This piece carries the gear end of a label printer's feed roller and lets the user lock it into the frame, or lift it out, without tools and with 20 N at most. Measured outward from the shaft's 6 mm shoulder, the 4.9 mm steel journal is undercut for the first 1 mm, the frame's wall lies from 1.25 to 4.25 mm with an 8.3 mm round seat and a 7.5 mm mouth open upward, and a 21 mm gear starts at 10.4 mm; outside the wall, behind the seat, a fixed edge 13.8 mm from the axis is there to latch on, with 20 mm otherwise free around the axis. The journal loads it with up to 23 N at 0.07 m/s, no grease is allowed, the rotating rubber ends 0.5 mm inboard of the shoulder, and yearly need is 100,000.

The mouth is narrower than the seat, so the sleeve is 8.2 mm round with two flats 7.3 mm apart. It drops in with its lever upright, and a quarter turn locks it.

A lug outside the wall, and a finger and nub inside it, leave 3.4 mm for the 3 mm wall. The finger's 20° ramp guides the bushing in.

The lever reaches 17 mm, so its wider tab clears the gear's tips by 2 mm and can be gripped. Its catch overlaps the frame's edge by 0.6 mm, with a lead-in to ride over it and a hollow to hold it. The 1.6 mm thick lever is the spring; its force is to be tested.

Moulded acetal does all this in one piece and runs dry. The 5.0 mm bore is straight for 5.4 mm, of which 4.5 mm meets the full journal: 23 / (4.9 × 4.5) = 1.0 MPa. Beyond that it is eased and drafted.

CAD program (FreeCAD, mm):

```python
"""Left bushing.

Z runs outward from its inner end, which lies 0.1 mm outside the shaft's shoulder.
X runs along the lever: up as the bushing drops in, level once it is locked. Y then points down.
"""

import math

import FreeCAD as App
import Part
from FreeCAD import Vector

SLEEVE_D = 8.2
BORE, BEARING_L = 5, 5.4  # as moulded; straight where the seat bears
MOUTH_D = BORE + 0.2  # beyond that it is eased and drafted
SEAT_L, SEAT_FLATS = 4.4, 7.3  # passes the mouth of the printer's keyhole while the lever is upright
LUG_TOP, LUG_H, LUG_W, LUG_T = 6.1, 2.6, 3.3, 0.7
LUG_FLANK, LUG_SLOPE = 88, 15
NUB_H, NUB_T, NUB_LAND, NUB_ARC = 0.6, 1, 0.5, 35
FINGER_REACH, FINGER_W, FINGER_RAMP = 5.5, 2.4, 20  # its ramp leads it behind the printer's side wall
LEVER_REACH, LEVER_W, LEVER_T = 17, 4.2, 1.6
TAB_X, TAB_DROP, TAB_W, TAB_FLARE_R = 12.5, 0.6, 5.2, 3
CATCH_X, CATCH_TOP, CATCH_T = 14.4, 3.5, 1.5
CATCH_HOLLOW, CATCH_LEAD = 0.6, 0.7  # the frame's edge rides up the lead-in and drops into the hollow
CATCH_FOOT = 2.6
DRAFT, CORNER_R, EDGE_R = 0.75, 0.5, 0.25
SLEEVE_L = SEAT_L + LEVER_W
SLEEVE_R = SLEEVE_D / 2
Z = Vector(0, 0, 1)


def upright(prism):
    """The edges of a prism that run along Z."""
    return [e for e in prism.Edges if e.BoundBox.ZLength > EDGE_R]


def top_face(shape):
    return max(shape.Faces, key=lambda f: f.CenterOfMass.z)


def drafted(outline, height):
    """Prism on a flat face, with rounded corners, that narrows toward the outside."""
    blank = outline.extrude(Z * -height)
    foot = top_face(blank.makeFillet(CORNER_R, upright(blank))).OuterWire
    top = foot.makeOffset2D(-height * math.tan(math.radians(DRAFT))).Wires[0]
    return Part.makeLoft([foot, top.translated(Z * height)], True, True)


def finger_tab():
    """The lever's wider end, which flares out toward the outside."""
    length = LEVER_REACH - TAB_X
    section = Part.makePlane(length, LEVER_T, Vector(TAB_X, -TAB_DROP - LEVER_T, SEAT_L))
    plan = Part.makeBox(
        LEVER_REACH, SLEEVE_D, SEAT_L + TAB_W, Vector(TAB_X - CORNER_R, -SLEEVE_D, 0)
    )
    plan = plan.makeFillet(
        TAB_FLARE_R, [e for e in plan.Edges if e.BoundBox.YLength > SLEEVE_R]
    )
    return drafted(section, TAB_W).common(plan)


face, back, root = -TAB_DROP, -TAB_DROP - LEVER_T, -SEAT_FLATS / 2
rise = (back - root) / CATCH_X


def leaves_sleeve(y):
    """Where the side of the lever that starts from (0, y) comes out of the sleeve."""
    k = 1 + rise**2
    x = (math.sqrt(k * SLEEVE_R**2 - y**2) - rise * y) / k
    return Vector(x, y + rise * x, SEAT_L)


# outer half of the sleeve; the lever leaves its -Y side, and is the spring of the catch
lever = Part.makePolygon([
    leaves_sleeve(root),
    Vector(CATCH_X, back, SEAT_L),
    Vector(LEVER_REACH, back, SEAT_L),
    Vector(LEVER_REACH, face, SEAT_L),
    Vector(CATCH_X, face, SEAT_L),
])
hollow = Part.Arc(
    Vector(CATCH_X, face, SEAT_L),
    Vector(CATCH_X - CATCH_HOLLOW, (face + CATCH_TOP - CATCH_LEAD) / 2, SEAT_L),
    Vector(CATCH_X, CATCH_TOP - CATCH_LEAD, SEAT_L),
).toShape()
catch = Part.makePolygon([
    Vector(CATCH_X, CATCH_TOP - CATCH_LEAD, SEAT_L),
    Vector(CATCH_X - CATCH_LEAD, CATCH_TOP, SEAT_L),
    Vector(CATCH_X - CATCH_T, CATCH_TOP, SEAT_L),
    Vector(CATCH_X - CATCH_FOOT, face - CATCH_FOOT * rise, SEAT_L),
    leaves_sleeve(root + LEVER_T),
])
sleeve = Part.Arc(
    leaves_sleeve(root + LEVER_T), Vector(-SLEEVE_R, 0, SEAT_L), leaves_sleeve(root)
).toShape()
arm = Part.Wire(lever.Edges + [hollow] + catch.Edges + [sleeve])
bushing = drafted(Part.Face(arm), LEVER_W)
bushing = bushing.makeFillet(EDGE_R, top_face(bushing).Edges)
bushing = bushing.fuse(finger_tab()).removeSplitter()


def seat(length):
    """Seat with two flats."""
    flats = Part.makeBox(
        2 * SLEEVE_D, SEAT_FLATS, length, Vector(-SLEEVE_D, -SEAT_FLATS / 2, 0)
    )
    return Part.makeCylinder(SLEEVE_R, length).common(flats)


bushing = bushing.fuse(seat(SEAT_L)).removeSplitter()

# lug, outside the printer's side wall
lug_in = LUG_H / math.tan(math.radians(LUG_FLANK))
lug_slope = (
    Part.makeBox(2 * SLEEVE_D, 2 * SLEEVE_D, SLEEVE_D, Vector(-SLEEVE_D, -SLEEVE_D, 0))
    .rotated(Vector(0, 0, 0), Vector(1, 0, 0), -LUG_SLOPE)
    .translated(Vector(0, LUG_TOP, SEAT_L + LUG_T))
)
lug = Part.Face(
    Part.makePolygon([
        Vector(-LUG_W / 2, LUG_TOP - LUG_H, SEAT_L),
        Vector(LUG_W / 2, LUG_TOP - LUG_H, SEAT_L),
        Vector(LUG_W / 2 - lug_in, LUG_TOP, SEAT_L),
        Vector(-LUG_W / 2 + lug_in, LUG_TOP, SEAT_L),
        Vector(-LUG_W / 2, LUG_TOP - LUG_H, SEAT_L),
    ])
).extrude(Z * LEVER_W)
lug = lug.makeFillet(
    CORNER_R, [e for e in upright(lug) if e.CenterOfMass.y > LUG_TOP - CORNER_R]
).cut(lug_slope)
# the lug's flanks and slope are rounded into the sleeve
bushing = bushing.fuse(lug).removeSplitter()
lug_foot = App.BoundBox(
    -LUG_W / 2, LUG_TOP - LUG_H, SEAT_L + EDGE_R,
    LUG_W / 2, SLEEVE_R, SLEEVE_L,
)
bushing = bushing.makeFillet(
    EDGE_R, [e for e in bushing.Edges if lug_foot.isInside(e.CenterOfMass)]
)

# finger and nub, inside that wall
finger_ramp = (
    Part.makeBox(2 * SLEEVE_D, 2 * SLEEVE_D, SLEEVE_D, Vector(-SLEEVE_D, -SLEEVE_D, 0))
    .rotated(Vector(0, 0, 0), Vector(0, 1, 0), -FINGER_RAMP)
    .translated(Vector(-SLEEVE_R, 0, NUB_T))
)
finger_l = FINGER_REACH - FINGER_W / 2  # to the centre of its round end
finger = seat(NUB_T).multiFuse([
    Part.makeBox(finger_l, FINGER_W, NUB_T, Vector(-finger_l, -FINGER_W / 2, 0)),
    Part.makeCylinder(FINGER_W / 2, NUB_T, Vector(-finger_l, 0, 0)),
]).removeSplitter()
finger_root = App.BoundBox(-SLEEVE_R, -FINGER_W, 0, -BORE / 2, FINGER_W, NUB_T)
finger = finger.makeFillet(
    CORNER_R, [e for e in upright(finger) if finger_root.isInside(e.CenterOfMass)]
).cut(finger_ramp)
nub = Part.Face(
    Part.makePolygon([
        Vector(SLEEVE_R - NUB_H, 0, 0),
        Vector(SLEEVE_R + NUB_H, 0, 0),
        Vector(SLEEVE_R + NUB_H, 0, NUB_LAND),
        Vector(SLEEVE_R, 0, NUB_T),
        Vector(SLEEVE_R - NUB_H, 0, 0),
    ])
).revolve(Vector(0, 0, 0), Z, NUB_ARC)
bushing = bushing.fuse(finger).removeSplitter().fuse(nub).removeSplitter()

# plain bearing; its inner end is the thrust face
bore = Part.makeCylinder(BORE / 2, SLEEVE_L)
mouth_l = SLEEVE_L - BEARING_L
mouth = Part.makeCone(
    MOUTH_D / 2 - mouth_l * math.tan(math.radians(DRAFT)),
    MOUTH_D / 2,
    mouth_l,
    Vector(0, 0, BEARING_L),
)

result = bushing.cut(bore).cut(mouth).removeSplitter()
Part.show(result)
```
